We need 300 a year of the guide that carries a stage's platform ±0.105 mm along x without friction, in air and vacuum. Datum: centre of its underside, z up, in mm.

- Aluminium base: M2 cap screws at (±18, ±4), 2.5 pins at (±18, -8.5). Stop pins at (7, ±22.5) must act at ±0.18.
- Aluminium top plate at z = 5.3: M2 screws at x = 0, ±21.5, y = ±22.5. Table screws with 3.8 heads pass at (±15, ±22.5).
- Drive: fills x = -2.8 to 15.4, y = ±18.5. It pushes towards -x at (-2.8, 0, 2.5) on an M3 x 6 screw, adjustable from the -x side.
- A 21 N spring, 4.8 across and 8.5 long, pushes the moving part back on that axis.
- Glass scale 4 x 5 x 1.1 at (-5.5, -6), lower face z = -0.9. Keys pass at (-5.5, ±15).
- 5 N from above sinks it under 5 µm; stiffness along x under 10 N/mm.

Soft along x and stiff downwards calls for thin, tall leaves. Eight of them, 0.22 mm thick, 5.3 high and 16.5 long, join a moving ring to two fixed islands. Together they give about 7 N/mm along x. Downwards they give about 3,100 N/mm, so 5 N sinks them by 1.6 µm.

The material is aluminium 7075-T6: it grows with base and top plate, and its yield suits thin leaves. The plate is milled, drilled, tapped and lapped while solid. The wire cuts the leaves last, through the full thickness, with 0.3 mm radii at their roots.

A 9 mm cross bar takes the drive's push. A notch in it holds the spring, two horns on the left island centre the other end, and a 4 mm web carries the M3 thread. A 3.2 mm hole through ring and island lets the key in. The islands are sunk to 3 mm for their screw heads. Each rail has one slot, placed so that its pin stops the ring one way at 0.18 mm.

The model, in CadQuery:

```python
"""Flexure frame. Ring and cross bar move, the islands are fixed, the leaves bend; it grows with base and top plate."""

import cadquery as cq

FRAME_Z, FRAME_T, FRAME_SIZE, FRAME_CORNER = 6, 5.3, 51, 1
M1_6, M2, M3 = 1.6, 2, 3
CLEAR = {M1_6: 1.8, M2: 2.2, M3: 3.2}
CBORE_D = 4.4
DOWEL_D = 2.5
DOWEL_Y = 8.5
DOWEL_SLIP = 2.53


def four(x, y):
    return [(i * x, j * y) for j in (-1, 1) for i in (-1, 1)]


ROW = 22.5
SCREW_X = 21.5
MOUNT_X = 15
TOP_SCREWS = [(x, y) for y in (-ROW, ROW) for x in (-SCREW_X, 0, SCREW_X)]
MOUNTS = four(MOUNT_X, ROW)
RING_X, RING_Y = 23.5, 19  # inside of the ring
LEAF_T, LEAF_XS, ROOT_R = 0.22, (20.8, 22.2), 0.3
ISLAND_X, ISLAND_L, ISLAND_W, TONGUE_W = 18, 4, 21.5, 5
TONGUE_END = LEAF_XS[-1] + LEAF_T / 2
FIX_Y, FIX_T = 4, 3  # place of the screws, and metal under their heads
ISLAND_SCREWS, ISLAND_DOWELS = four(ISLAND_X, FIX_Y), four(ISLAND_X, DOWEL_Y)[:2]
HEAD_POCKETS, HEAD_POCKET = four(16.8, 7), (7.2, 10, 1.6)
BAR_X, BAR_W = -8, 9  # the ring's cross bar
BAR_FACE = BAR_X + BAR_W / 2
STOP = 0.18
STOP_X, STOP_L, STOP_W = 7, 5, 3  # a pin in a slot of each rail catches an overload one way
STOP_SLOTS = [(STOP_X + side * ((STOP_L - DOWEL_D) / 2 - STOP), side * ROW) for side in (-1, 1)]
STACK_W = 5
STACK_Z = FRAME_Z + STACK_W / 2
WEB_T, SPRING_ROOM, SPRING_SEAT, HORN_L = 4, 6, 5.4, 1
SPRING_X, WEB_X = ISLAND_L / 2 - ISLAND_X, BAR_FACE - WEB_T
SPRING_L = WEB_X - SPRING_X
SCALE_L = 4
SCALE_W = 5
SCALE_Y = -6
SCALE_X = BAR_FACE - SCALE_L / 2
SCALE_GROOVE, SCALE_SUNK = SCALE_W + 0.1, 0.2
GROOVE_Y = SCALE_Y + (SCALE_GROOVE - SCALE_W) / 2
BOARD_HOLES = [(0, 15), (0, -15)]
BOARD_SCREWS = [(SCALE_X + x, y) for x, y in BOARD_HOLES]
MIDDLE = (True, True, False)
RIGHT = (False, True, False)


def frame_windows():
    """What the wire takes out of the flexure frame, with its corners rounded."""
    guide = (
        cq.Workplane("XY")
        .pushPoints([(ISLAND_X, 0)])
        .box(ISLAND_L, ISLAND_W, FRAME_T, centered=MIDDLE)
        .pushPoints([(ISLAND_X, 0)])
        .box(TONGUE_END - ISLAND_X, TONGUE_W, FRAME_T, centered=RIGHT)
        .pushPoints([(x, 0) for x in LEAF_XS])
        .box(LEAF_T, 2 * RING_Y, FRAME_T, centered=MIDDLE)
        .mirror("YZ", union=True)
        .pushPoints([(BAR_X, 0)])
        .box(BAR_W, 2 * RING_Y, FRAME_T, centered=MIDDLE)
    )
    # The spring lies between two horns of the left island and in a notch of the cross bar
    spring = cq.Workplane("XY", origin=(SPRING_X, 0, 0))
    guide = (
        guide.cut(spring.box(SPRING_L, SPRING_ROOM, FRAME_T, centered=RIGHT))
        .union(spring.box(HORN_L, 2 * FIX_Y, FRAME_T, centered=RIGHT))
        .cut(spring.box(HORN_L, SPRING_SEAT, FRAME_T, centered=RIGHT))
    )
    return (
        cq.Workplane("XY")
        .box(2 * RING_X, 2 * RING_Y, FRAME_T, centered=MIDDLE)
        .cut(guide)
        .edges("|Z")
        .fillet(ROOT_R)
    )


frame = (
    cq.Workplane("XY")
    .rect(FRAME_SIZE, FRAME_SIZE)
    .extrude(FRAME_T)
    .edges("|Z")
    .fillet(FRAME_CORNER)
    .cut(frame_windows())
    .pushPoints(MOUNTS)
    .circle(CBORE_D / 2)
    .cutBlind(FRAME_T)
    .pushPoints(TOP_SCREWS)
    .circle(M2 / 2)
    .cutBlind(FRAME_T)
)

# The islands are sunk to take their screw heads
pocket_l, pocket_w, pocket_r = HEAD_POCKET
pockets = (
    cq.Workplane("XY", origin=(0, 0, FIX_T))
    .pushPoints(HEAD_POCKETS)
    .rect(pocket_l, pocket_w)
    .extrude(FRAME_T)
    .edges("|Z")
    .fillet(pocket_r)
)
frame = (
    frame.cut(pockets)
    .pushPoints(ISLAND_SCREWS + BOARD_SCREWS)
    .circle(CLEAR[M2] / 2)
    .cutBlind(FRAME_T)
    .pushPoints(STOP_SLOTS)
    .slot2D(STOP_L, STOP_W)
    .cutBlind(FRAME_T)
    .pushPoints(ISLAND_DOWELS)
    .circle(DOWEL_SLIP / 2)
    .cutBlind(FRAME_T)
    .pushPoints([(BAR_X, GROOVE_Y)])
    .rect(BAR_W, SCALE_GROOVE)
    .cutBlind(SCALE_SUNK)
)

# Tap and key reach the centring screw's thread through the ring and the left island
side = cq.Workplane("YZ", origin=(-FRAME_SIZE / 2, 0, STACK_Z - FRAME_Z))
frame = frame.cut(side.circle(CLEAR[M3] / 2).extrude(FRAME_SIZE / 2 + SPRING_X)).cut(
    side.circle(M3 / 2).extrude(FRAME_SIZE / 2 + BAR_FACE)
)

result = frame
```
